An aerial camera's frame has two upright aluminium side plates. Between them, in the top arm, goes a carrier for the control electronics, which also braces the plates.

Datum: the pan axis, y backward along the arm, x across it.
- Side plates: 45 mm apart inside, 1.2 mm thick. Each has two round-ended slots, 15.9 x 2.7 mm, lying flat, at y 52 and 112.
- Control board: 40 x 78 mm, on top, M3 screws at x ±15, y 30 and 98.
- Receiver, 36 x 20 mm, 8 g, and regulator, 17 x 43 mm, 14 g, both on adhesive tape.
- Four leads with plugs of at most 10 x 9 mm pass from the board to below, behind it.
- Free length: y 10 to 150.
- It must insulate. Vibration; dry use.
- One per aircraft, 60 a year.

It must insulate, weigh little and brace two thin plates, so I rout it from 2.5 mm phenolic laminate, which also fits the 2.7 mm slots. The plate fills the 45 mm between the sides and runs from y 22 to 146.

Two tabs on each edge, 14 mm long, enter the slots and reach 0.3 mm past the outer faces, where they are glued. Their ends have 0.4 mm lead-ins. A cutter can't leave a sharp corner at a tab's root, so a 3 mm relief hole sits there and the edge lies tight against the side plate.

The board's four screw holes are 3.4 mm. Behind the board, at y 114, an 18 x 33 mm window lets the plugs through one after another. That leaves 23 mm of plate behind it for the receiver. The regulator goes underneath, below the board, where nothing else needs the room.

The model, in build123d:

```python
"""Shelf. Here x runs backward along the arm from the pan axis (the brief's y), y runs across it, and z = 0 is the underside."""

from build123d import *

THIN, THICK = 1.5, 2.5  # the tabs' reach beyond the edge, and the laminate's thickness
GAP = 45  # between the side plates
TAB = 14
TAB_LEAD = 0.4
RELIEF = 1.5
M3_CLEAR = 3.4
SHELF_Y = (22, 146)
SHELF_TABS = (52, 112)
SHELF_WINDOW_Y = 114
SHELF_WINDOW = (18, 33)
GYRO_BOARD_Y = 64
GYRO_BOARD_HOLES = [(x, y) for x in (-15, 15) for y in (-34, 34)]


def holes(points, diameter=M3_CLEAR):
    with Locations(*points):
        Circle(diameter / 2, mode=Mode.SUBTRACT)


def tab(length, height):
    """A pair of tabs, end to end, with their lead-ins."""
    with BuildSketch(mode=Mode.PRIVATE) as pair:
        Rectangle(length, height)
        chamfer(pair.vertices(), TAB_LEAD)
    return pair.sketch


def tabbed(span, tabs, width=GAP, y=0, length=TAB, reach=THIN):
    """A cross plate along x, with relieved tabs on both long edges."""
    pair = tab(length, width + 2 * reach)
    with Locations((sum(span) / 2, y)):
        Rectangle(span[1] - span[0], width)
    with Locations(*[(x, y) for x in tabs]):
        add(pair)
        with GridLocations(length + 2 * RELIEF, width, 2, 2):
            Circle(RELIEF, mode=Mode.SUBTRACT)


with BuildPart() as plate:
    with BuildSketch():
        tabbed(SHELF_Y, SHELF_TABS)
        holes([(GYRO_BOARD_Y + y, x) for x, y in GYRO_BOARD_HOLES])
        with Locations((SHELF_WINDOW_Y, 0)):
            RectangleRounded(*SHELF_WINDOW, 4, mode=Mode.SUBTRACT)
    extrude(amount=THICK)

result = plate.part
```
